If a fitter releases the brakes, a robot's hollow tool spindle can fall with 6 kg on it. A part at its upper end must catch it on a rubber ring.

- Spindle end: 20 mm shaft, then a shoulder and an M17 x 1 thread 10 mm long. Bore 11 mm.
- The ring, 36 mm outside and 20.2 mm inside, surrounds the shaft just below the shoulder and is bonded to this part. It lands on a nut with about 5 kN.
- A 4 mm vacuum hose enters the spindle from above and twists as it turns. A plastic sleeve, 12.1 mm outside and 8 mm long, guides it and must be held here.
- The end passes through a 43 mm hole in a cover.
- It may not work loose, yet must come off for service without harming the thread.
- Yearly need: 120.

The spindle offers a thread, so I use it: a steel cap screws down to the shoulder and can't slip in a fall. At 5 kN its thread sees only about 20 MPa of shear. It is turned from free-cutting steel and nickel-plated.

The outside is 36 mm, which backs the full ring and leaves 3.5 mm all round in the cover's hole. The cap is 22 mm high. From below it has 11.5 mm of thread, then a short 16 mm bore, so the spindle's end never bottoms. The top 8 mm are bored to 12 mm, and the plastic sleeve is pressed in there.

An M5 set screw from the side, 5 mm above the shoulder, locks the cap; a brass tip spares the thread. Two 2.5 mm holes in the top take a pin spanner, as a round cap offers no other grip. The upper edge is stepped and chamfered.

The part in OpenSCAD (millimetres):

```openscad
// Top collar.

$fn = 96;
eps = 0.01;

COLLAR_D = 36;
// the spindle's M17 x 1 thread: outside, core, length
QUILL_THREAD = 17;
QUILL_THREAD_CORE = 16;
QUILL_THREAD_L = 10;
QUILL_CAP_STEP = [30, 1.5];
QUILL_CAP_CHAMFER = 1.5;
QUILL_CAP_H = 22;
QUILL_CAP_THREAD_L = 11.5;
QUILL_CAP_BORE_L = 14;
HOSE_BUSH_SEAT = 12;

PIN_SPANNER_D = 2.5;
PIN_SPANNER_DEPTH = 4;
PIN_SPANNER_PCD = 23.5;
PIN_SPANNER_START = -24;
SET_SCREW_D = 5;
SET_SCREW_DEPTH = (COLLAR_D - QUILL_THREAD_CORE) / 2 + 1;

QUILL_CAP_BRIM = QUILL_CAP_H - QUILL_CAP_STEP[1];
QUILL_CAP_OUTSIDE = [
    [QUILL_CAP_STEP[0], QUILL_CAP_H],
    [QUILL_CAP_STEP[0], QUILL_CAP_BRIM],
    [COLLAR_D - 2 * QUILL_CAP_CHAMFER, QUILL_CAP_BRIM],
    [COLLAR_D, QUILL_CAP_BRIM - QUILL_CAP_CHAMFER],
    [COLLAR_D, 0]
];
QUILL_CAP_INSIDE = [
    [QUILL_THREAD, 0],
    [QUILL_THREAD, QUILL_CAP_THREAD_L],
    [QUILL_THREAD_CORE, QUILL_CAP_THREAD_L],
    [QUILL_THREAD_CORE, QUILL_CAP_BORE_L],
    [HOSE_BUSH_SEAT, QUILL_CAP_BORE_L],
    [HOSE_BUSH_SEAT, QUILL_CAP_H]
];

// Revolves a closed list of [diameter, z].
module turned(profile) {
    rotate_extrude()
        polygon([for (p = profile) [p[0] / 2, p[1]]]);
}

// A blind hole down from the origin, with a drill point.
module drilled(d, depth) {
    turned([[0, eps], [d, eps], [d, -depth], [0, -depth - 0.18 * d]]);
}

difference() {
    turned(concat(QUILL_CAP_OUTSIDE, QUILL_CAP_INSIDE));

    // pin spanner
    for (k = [0, 1])
        rotate([0, 0, PIN_SPANNER_START + k * 180])
            translate([PIN_SPANNER_PCD / 2, 0, QUILL_CAP_H])
                drilled(PIN_SPANNER_D, PIN_SPANNER_DEPTH);

    // set screw
    translate([-COLLAR_D / 2 - eps, 0, QUILL_THREAD_L / 2])
        rotate([0, 90, 0])
            cylinder(d = SET_SCREW_D, h = SET_SCREW_DEPTH + eps);
}
```
